Rotor vibration blurs the picture of a small flying robot, so its 95 g camera head stands on a plate that hangs in four silicone isolators. These are bought grommets, 6.5 mm across, with a 4 mm waist in a groove 1.5 mm wide, and they stand at (±15, ±10) mm from the pan axis. The head's round foot, 19.5 mm across, sits on top and takes three M2 screws from below, evenly spaced on a 10 mm circle with one straight ahead of the axis (+Y). Four 1 mm leads pass through the middle. The plate is under the roof, in the dry. A hard landing loads it with about 33 N. One goes into each robot, 50 a year.

The isolator's groove fixes the thickness at 1.5 mm, so only material and outline are open. Phenolic laminate is light, stiff and electrically harmless beside the leads, and it can be routed without tooling.

Each 4 mm hole holds a grommet by its waist. A round lobe of 4.5 mm radius surrounds it, so the 6.5 mm flange lies fully on the plate. Between the lobes I hollow the edge, which leaves a small X of 39 x 29 mm and saves mass.

In the hard landing each lobe takes 8 N, about 8 mm outside the foot. Over 9 mm of width that gives 8 × 8/(9 × 1.5²/6) = 19 MPa, well within what laminate bears.

Three 2.2 mm holes clear the M2 screws. The leads get a 5.5 mm hole in the middle, with room to twist as the head pans.

CAD program (OpenSCAD, mm):

```openscad
// Damping plate. It hangs in four isolators

$fn = 96;

BOLT_HOLE = 2.2;
GIMBAL_BOLTS_R = 5;
GIMBAL_BORE = 4.5;
DAMPER_T = 1.5;
ISOLATOR_AT = [15, 10];
ISOLATOR = [6.5, 4, 3, 5];

function four(x, y) = [[x, y], [-x, y], [-x, -y], [x, -y]];

function polar(radius, angle) = radius * [cos(angle), sin(angle)];

GIMBAL_BOLTS = [for (angle = [90, 210, 330]) polar(GIMBAL_BOLTS_R, angle)];

function on(c, angle) = [c[0], c[1]] + polar(c[2], angle);

function normal(a, b) =
    atan2(b[1] - a[1], b[0] - a[0])
    - acos((a[2] - b[2]) / norm([b[0] - a[0], b[1] - a[1]]));

// An angle brought into 0 to 360
function wrap(angle) = angle - 360 * floor(angle / 360);

// The face inside a string laid anticlockwise round circles [x, y, radius]; a negative radius is a hollow.
module contour(circles) {
    n = len(circles);
    runs = [for (k = [0:n - 1]) normal(circles[k], circles[(k + 1) % n])];
    polygon([
        for (k = [0:n - 1])
            let (
                way = sign(circles[k][2]),
                start = runs[(k + n - 1) % n],
                sweep = way * wrap(way * (runs[k] - start)),
                steps = ceil($fn * abs(sweep) / 360)
            )
            for (i = [0:steps]) on(circles[k], start + sweep * i / steps)
    ]);
}

ISOLATORS = four(ISOLATOR_AT[0], ISOLATOR_AT[1]);

module damper_outline() {
    x = ISOLATOR_AT[0];
    y = ISOLATOR_AT[1];
    contour([
        [x, y, 4.5], [0, y + 9, -9.5], [-x, y, 4.5], [-x - 3, 0, -4],
        [-x, -y, 4.5], [0, -y - 9, -9.5], [x, -y, 4.5], [x + 3, 0, -4]
    ]);
}

module holes(d, spots) {
    for (spot = spots)
        translate(spot) circle(d = d);
}

linear_extrude(DAMPER_T)
    difference() {
        damper_outline();
        holes(BOLT_HOLE, GIMBAL_BOLTS);
        holes(GIMBAL_BORE + 1, [[0, 0]]);
        holes(ISOLATOR[1], ISOLATORS);
    }
```
